- Each removable cover on a machine's base needs something at both side edges to screw to. This part is welded to the upright post there.
- Measured from the post's face and the cover's middle height: the cover's M5 screws are 18 out, at 140 above and below.
- While its screws are out, the cover hangs on a 6 mm pin at each edge, 18 out and 100 above the middle. The pin is pressed into this part.
- The heaviest cover weighs about 5.5 kg. It is 1.5 sheet with flanges above and below that leave 383 between them.
- The same part should serve left and right edges.
- 240 a year, indoors.

At 240 a year the cheapest answer is a length of flat bar, 30 x 5, sawn to 340 so that it sits between the cover's flanges. Mild steel welds straight to the post.

The 5 thickness gives an M5 screw six turns of thread, so no nuts are needed behind a closed panel. With the holes 18 from the post, their centres lie 12 from the bar's free edge.

The pin only has to be at the upper place, but I ream a 6 hole at 100 both above and below the middle. Turned end for end, the strip then fits the other edge, and the spare hole does no harm. Two pins share 54 N, so a press fit in 5 of steel holds easily.

CAD program (CadQuery, mm):

```python
"""Landing strip. x = 0 is the line of the holes, and the post's face is at x = 18; y = 0 is the cover's middle height, and the cover lies on the face z = 0."""

import cadquery as cq

COVER_THREAD = 5
STRIP_W = 30
STRIP_L = 340
STRIP_HOLE = 18
LANDING_T = 5
COVER_SCREW_PITCH = 280
COVER_PIN_D = 6
COVER_PIN_Y = 100

PIN_SEATS = [(0, -COVER_PIN_Y), (0, COVER_PIN_Y)]

result = (
    cq.Workplane("XY")
    .workplane(offset=-LANDING_T)
    .center(STRIP_HOLE - STRIP_W / 2, 0)
    .rect(STRIP_W, STRIP_L)
    .extrude(LANDING_T)
    .cut(
        cq.Workplane("XY")
        .workplane(offset=-LANDING_T)
        .pushPoints([(0, -COVER_SCREW_PITCH / 2), (0, COVER_SCREW_PITCH / 2)])
        .circle(COVER_THREAD / 2)
        .extrude(LANDING_T)
    )
    .cut(
        cq.Workplane("XY")
        .workplane(offset=-LANDING_T)
        .pushPoints(PIN_SEATS)  # the strip serves either hand; the upper seat takes the pin
        .circle(COVER_PIN_D / 2)
        .extrude(LANDING_T)
    )
)
```
